We need the tube that stores the sample: 1.5 mL within 5%, 500 a year. It carries dilute acids at 5 bar, 12 bar proof. Bubbles must show, and water must fill it in 5 s at 0.5 bar.

Origin: coil axis at bench level; x right, y back, z up, in mm.

- Ends: (−58, −49, 3.2), running back and 2.5° outward; (50, −52, 3.2), running back and 5° outward. Each sits flush in a ferrule of 1.60 bore and passes a nut of 1.8 bore.
- Marker sleeves, 17.5 long, start 18.6 from the left end and 25.6 from the right. Under them the tube curves toward the coil at 80 radius.
- Coil sleeve: an arc of 42 radius at z = 2.8, spanning 72° about +y. The strands must fill its 4.8 bore.
- Turns may spread to x = ±46, y = −60 and z = 15.

The 1.60 mm ferrules call for standard 1.59 mm tube, so the bore is what I choose. At 1.02 mm its area is 0.817 mm², and 1,850 mm holds 1.51 mL. Straight-pipe flow at 0.5 bar fills that in 2.1 s, and the curvature should bring it to about 3 s. A 0.8 mm bore would take nearly 9 s.

PFA stands the acids and lets bubbles show. At 12 bar the bore sees 2.9 MPa, well under its yield.

The coil sleeve's 4.8 mm bore takes seven strands, six round one at 1.62 mm centres, which means six full turns. In front they open into half circles of 38 to 42 mm radius, a bending strain of about 2%, and fan out to about 7 mm high. Smooth arcs join them to the sleeve. The ends stay straight up to the markers, so that the nuts slide.

It is extruded stock, cut square and coiled, with one section throughout.

The model, in build123d:

```python
"""Tube."""

from math import degrees, radians, sqrt, tan
from build123d import *

TUBE_D = 1.59
TUBE_BORE = 1.02
NOSE_L = 3.3
THREAD_L, RELIEF_L = 6.9, 0.9  # lengths of the nut's thread and of the plain neck behind it
HEAD_FLATS = 6.35
HEAD_L = 5
THREAD_END = NOSE_L + THREAD_L
HEAD_AT = THREAD_END + RELIEF_L
NUT_L = HEAD_AT + HEAD_L
SEAT_D, SEAT_ANGLE = 4.1, 10  # mouth and half angle of the cone that closes the ferrule
TIP_D = 2.7
FERRULE_L = 5.5
NUT_AT = FERRULE_L - (SEAT_D - TIP_D) / 2 / tan(radians(SEAT_ANGLE))  # from the tube's end, with the seat on the tip
SLEEVE_D, SLEEVE_R, SLEEVE_SPAN = 5.6, 42, 72  # the span is in degrees
MARKER_R = 80
MARKER_L = 17.5
MARKER_SPAN = degrees(MARKER_L / MARKER_R)
STRAND_PITCH = 1.62  # the strands touch in the sleeve, and are drawn a hair apart
PACKING = [-30, -90, -150, 150, 90, None, 30]  # the seven strands in the sleeve as wound, by their angle round the middle one
TURNS = [  # the front of each turn is a half circle: its y, then x and z of its right end and of its left
    (-5.1, (41.8, 2.1), (-41.7, 0.8)),
    (-5.4, (40.1, 0.8), (-39.0, 0.8)),
    (-5.6, (38.0, 1.4), (-38.4, 3.9)),
    (-7.2, (37.9, 3.6), (-39.4, 6.3)),
    (-8.1, (39.0, 5.9), (-40.5, 2.8)),
    (-10.0, (40.4, 4.0), (-41.4, 5.2)),
]
TAILS = {"left": (-58, -49, -2.5), "right": (50, -52, 5)}
DRAW_BACK = {"left": 1, "right": 8}  # room between nut and marker; the markers are placed by hand


def strand_arc(angle):
    """One strand's way through the coil sleeve, from left to right."""
    offset = Vector() if angle is None else Vector(STRAND_PITCH, 0).rotate(Axis.Z, angle)
    middle = Vector(0, SLEEVE_R + offset.X, SLEEVE_D / 2 + offset.Y)
    return ThreePointArc([middle.rotate(Axis.Z, SLEEVE_SPAN * t) for t in (0.5, 0, -0.5)])


def front_arc(y, right, left):
    return TangentArc((right[0], y, right[1]), (left[0], y, left[1]), tangent=(0, -1, 0))


def blend(before, after):
    """Two tangent arcs from the end of one curve to the start of the next."""
    chord, ways = after @ 0 - before @ 1, before % 1 + after % 0
    leg = chord.dot(chord) / (chord.dot(ways) + sqrt(chord.dot(ways) ** 2 + (4 - ways.dot(ways)) * chord.dot(chord)))
    knee = (before @ 1 + after @ 0 + (before % 1 - after % 0) * leg) / 2
    first = TangentArc(before @ 1, knee, tangent=before % 1)
    return [first, TangentArc(knee, after @ 0, tangent=first % 1)]


def tail_plane(side, along=0):
    """On a tail's straight end: z runs up the tube, and x toward the coil."""
    x, y, heading = TAILS[side]
    way = Vector(0, 1, 0).rotate(Axis.Z, -heading)
    inward = way.rotate(Axis.Z, -90 if side == "left" else 90)
    return Plane((x, y, HEAD_FLATS / 2), x_dir=inward, z_dir=way).offset(along)


def marker_plane(side):
    return tail_plane(side, NUT_AT + NUT_L + DRAW_BACK[side])


def marker_points(side):
    """Start, middle and end of the tube under a marker."""
    offsets = [Vector(MARKER_R, 0, 0) - Vector(MARKER_R, 0, 0).rotate(Axis.Y, MARKER_SPAN * t) for t in (0, 0.5, 1)]
    return [marker_plane(side).from_local_coords(offset) for offset in offsets]


def tube_path():
    """The tube's centre line, edge by edge from the left end to the right."""
    arcs = [ThreePointArc(marker_points("left")), strand_arc(PACKING[0])]
    for turn, angle in zip(TURNS, PACKING[1:]):
        arcs += [front_arc(*turn), strand_arc(angle)]
    arcs.append(ThreePointArc(marker_points("right")[::-1]))
    path = [Line(tail_plane("left").origin, arcs[0] @ 0), arcs[0]]
    for before, after in zip(arcs, arcs[1:]):
        path += [*blend(before, after), after]
    path.append(Line(arcs[-1] @ 1, tail_plane("right").origin))
    return [curve.edge() for curve in path]


path = Wire(tube_path())
with BuildPart() as tube:
    with BuildSketch(tail_plane("left")):
        Circle(TUBE_D / 2)
        Circle(TUBE_BORE / 2, mode=Mode.SUBTRACT)
    sweep(path=path)

result = tube.part
```
